Two grooved track rollers hang from this block in a pocket under a slide's carriage. Heights are from the top of their inner rings, widths from the slide's centreline. The rollers are 40 mm apart and 30 out, with a 5 mm bore and an inner ring 8 across and 8 high. Each presses with up to about 100 N vertically and 170 N sideways in a jam.

The pocket is 53 x 20.8 with R5.5 corners, its floor 19 mm up. On one side of the slide the block bears on the outer wall, 35.5 out; on the other it can move 0.4 each way, and set screws push it in. Four M3 screws come down through the floor, 20 mm fore and aft, at 20 and 30 out, and reach 6 mm in, or up to 10 at the inner pair. The beam below rises to 0.5 mm and extends 21 out. Two a slide make 3,000 a year.

The block fills the height from the roller rings to the pocket's floor, so it is 19 mm high. It is 52 long and 20 wide, which leaves 0.8 mm in the pocket's width for sideways setting. I mill it from 6061-T6 bar. Its upright corners have the pocket's own R5.5, so the side lies flat on the wall and the corners do not catch.

The inner edge would foul the beam, so a rebate 8 mm wide and 2 high lifts it 1.5 mm clear. The outer part stays down, where the rollers' inner rings clamp against it.

M5 threads, 9.5 deep, take the roller screws from below, and M3 threads come from above. The outer M3 holes share an axis with the M5 holes and run into them. That does no harm: with 8 mm of roller screw and 6 of M3, the tips stay 5 mm apart. The inner holes have 12 mm of thread for the longer screws.

The model, in FreeCAD:

```python
"""Roller carrier. The rollers' inner rings bear on z = 0; y = 0 is the block's middle, 25.5 out from the slide's centreline; the rebate at -y clears the beam."""

import FreeCAD as App
import Part
from FreeCAD import Vector

PITCH_OF = {3: 0.5, 5: 0.8}
ROD_Z = 15.5
AXIS_Z = 34
CARRIAGE_H = 27
TABLE = 14.5  # the carriage's top, above the axis of the slide's lead screw
UNDERSIDE = TABLE - CARRIAGE_H
HOLE_PITCH = 40
ROLLER_SPAN = 60
TOP_HOLES = [(i * HOLE_PITCH / 2, j * span / 2) for j in (1, -1) for span in (HOLE_PITCH, ROLLER_SPAN) for i in (-j, j)]
HUB_W = 8
CARRIER_L, CARRIER_W, CARRIER_H, CARRIER_CORNER, CARRIER_Y, CARRIER_Z = 52, 20, 19, 5.5, 25.5, ROD_Z + HUB_W / 2
REBATE_W, REBATE_H = 8, AXIS_Z + UNDERSIDE - CARRIER_Z
CARRIER_TAP, CARRIER_DRILL, ROLLER_TAP, ROLLER_DRILL = 12, 14, 9.5, 12
CARRIER_HOLES = [(x, y - CARRIER_Y) for x, y in TOP_HOLES if y > 0]
ROLLER_HOLES = [(x, y - CARRIER_Y) for x, y in TOP_HOLES if y == ROLLER_SPAN / 2]


def tapped_hole(size, tap, drill, position, direction):
    """A hole of the thread's size to the depth tap, and of its core's size to the depth drill."""
    thread = Part.makeCylinder(size / 2, tap, position, direction)
    core = Part.makeCylinder((size - PITCH_OF[size]) / 2, drill, position, direction)
    return thread.fuse(core)


carrier = Part.makeBox(CARRIER_L, CARRIER_W, CARRIER_H, Vector(-CARRIER_L / 2, -CARRIER_W / 2, 0))
upright = [e for e in carrier.Edges if e.BoundBox.ZLength > CARRIER_H / 2]
carrier = carrier.makeFillet(CARRIER_CORNER, upright)  # as round as the pocket's corners, so that its side lies on the wall
carrier = carrier.cut(Part.makeBox(CARRIER_L, REBATE_W, REBATE_H, Vector(-CARRIER_L / 2, -CARRIER_W / 2, 0)))
for x, y in CARRIER_HOLES:
    carrier = carrier.cut(tapped_hole(3, CARRIER_TAP, CARRIER_DRILL, Vector(x, y, CARRIER_H), Vector(0, 0, -1)))
for x, y in ROLLER_HOLES:
    carrier = carrier.cut(tapped_hole(5, ROLLER_TAP, ROLLER_DRILL, Vector(x, y, 0), Vector(0, 0, 1)))

result = carrier.removeSplitter()
Part.show(result)
```
